Cables in a Ø7 sleeve pass through the middle of a robot joint inside this part, which also brings the output's angle to a sensor at the rear. Take the rear face of the gear cup's boss as z = 0. The boss and the bearing ring before it have a 16 mm bore, and eight M5 screws on 24 mm, heads 8.5 across, clamp the cup from behind. From z = 14.5 a motor shaft of 11.5 mm bore turns round this part at up to 3,000 rpm, with a grease seal for 9 mm at z = 14.5 to 17.5. A 9 mm bearing at z = 71.2 to 75.7 must let it slide, and is put on over the end; a code disc is bonded on from 76.1 to 80. The joint is made 1,200 times a year.

A slim tube with a flange at one end is a turned part. The tube must fit between a 7 mm sleeve and 9 mm seats, so its bore is 7.1 and its outside 8.98, which leaves a wall of 0.94. It carries only the drag of seal and bearing, since the gear's torque goes from cup to bearing ring directly. 7075 is ample for that.

The seal's lip passes at π × 9 mm × 50/s = 1.4 m/s. Lip seals call for a surface of some 45 HRC, and bare 7075, at about 150 HB, is far softer: the lip would groove it and let grease through. So the tube's outside is hard-anodised 0.03 thick and polished, with nose and bore masked; it is turned to 8.95 first, as the layer adds 0.03 to the diameter. The model shows the finished 8.98. Wear of that surface is still to be tested. One diameter all along lets the bearing slide as the parts warm.

A nose of 15.98, 11 long, centres it in cup and bearing ring. The flange is 33.5 across, just past the screw heads, and 2.5 thick, so it is clamped by the cup's own screws and needs none itself. The far end tapers by 0.8 over 1.2 mm, to open the seal's lip without cutting it.

The model, in FreeCAD:

```python
"""Large output shaft. Here z = 0 is the joint's mouth: the brief's z = 0, the rear face of the cup's boss, lies at z = 16. Both run toward the rear."""

import math
import FreeCAD as App
import Part
from FreeCAD import Vector


class Size:
    """One size of joint. Its z runs from the output toward the cap, and its side port points along +x."""

    def __init__(self, cup, boss, cup_screws):
        self.cup = cup  # flexspline: outside, length
        self.boss = boss  # the flexspline's boss: bore, outside, dowel circle
        self.cup_screws = cup_screws  # flexspline to inner ring: circle, thread, screws

    @property
    def motor_z(self):
        """Back of the circular spline, from the mouth."""
        return ROLLER_W + self.cup[1]

    @property
    def shield_z(self):
        """Top of the end shield, from the mouth."""
        return self.motor_z + MOTOR_L


LARGE = Size(cup=(51, 29), boss=(16, 32, 27), cup_screws=(24, 5, 8))
CLEAR = {2: 2.4, 2.5: 2.9, 3: 3.4, 4: 4.5, 5: 5.5, 6: 6.6}
HEAD = {2: (3.8, 1.5), 2.5: (4.5, 2), 3: (5.5, 2.5), 4: (7, 3), 5: (8.5, 4), 6: (10, 5)}  # ISO 4762: head, key
BREAK = 0.3
BEARING_PLAY = 0.02  # of a bearing ring that must be free to slide
ROLLER_W = 13
CUP_BOSS_T = 3
CLAMP_T = 2.5
TUBE_BORE = 7.1
TUBE_TAPER = (0.8, 1.2)
TUBE_NOSE_Z = 5
MOTOR_L = 39.5
TUBE_BALL = (9, 14, 4.5)
HUB_Z = (0.4, 1.6, 8.1, 10.2)
DISC_T = 1.3
HEAD_T = 0.9
HEAD_GAP = 0.4
READER_T = 1.2
READER_Z = HUB_Z[2] + DISC_T + HEAD_GAP + HEAD_T
DISC_Z = READER_Z + READER_T + HEAD_T + HEAD_GAP
TUBE_END = DISC_Z + DISC_T


def polar(r, angle):
    return r * math.cos(math.radians(angle)), r * math.sin(math.radians(angle))


def circle_angles(count, half=False):
    return [(k + 0.5 * half) * 360 / count for k in range(count)]


def on_circle(d, angles):
    return [polar(d / 2, a) for a in angles]


def corners(profile):
    """(radius, z) of a turned profile whose points are (diameter, z) or (diameter, z, chamfer)."""
    points, out = [Vector(p[0] / 2, p[1], 0) for p in profile], []
    for k, (p, given) in enumerate(zip(points, profile)):
        beside = (points[k - 1], points[(k + 1) % len(points)])
        out += [p + (q - p).normalize() * given[2] for q in beside] if len(given) > 2 else [p]
    return [(round(p.x, 4), round(p.y, 4)) for p in out]


def half_section(profile):
    points = [Vector(r, 0, z) for r, z in corners(profile)]
    return Part.Face(Part.makePolygon(points + points[:1]))


def output_shaft_profile(s):
    """Its flange clamps the flexspline; its tube carries the output's angle, and the harness, through the rotor's seal to the cap end, where it is free to slide in its bearing."""
    face, end, (taper, length) = ROLLER_W + CUP_BOSS_T, s.shield_z + TUBE_END, TUBE_TAPER
    nose, clamp, tube = s.boss[0] - BEARING_PLAY, s.cup_screws[0] + HEAD[s.cup_screws[1]][0] + 1, TUBE_BALL[0] - BEARING_PLAY  # the tube's size is over its hard-anodised layer; it is turned 0.03 smaller
    return [(TUBE_BORE, TUBE_NOSE_Z, BREAK), (nose, TUBE_NOSE_Z, BREAK), (nose, face), (clamp, face), (clamp, face + CLAMP_T), (tube, face + CLAMP_T, BREAK), (tube, end - length), (tube - taper, end), (TUBE_BORE, end, BREAK)]


def boss_points(s):
    return on_circle(s.cup_screws[0], circle_angles(s.cup_screws[2], half=True))


def make_output_shaft(s):
    shaft = half_section(output_shaft_profile(s)).revolve(Vector(0, 0, 0), Vector(0, 0, 1), 360)
    holes = [Part.makeCylinder(CLEAR[s.cup_screws[1]] / 2, s.shield_z, Vector(x, y, 0)) for x, y in boss_points(s)]
    return shaft.cut(holes)


result = make_output_shaft(LARGE)
Part.show(result)
```
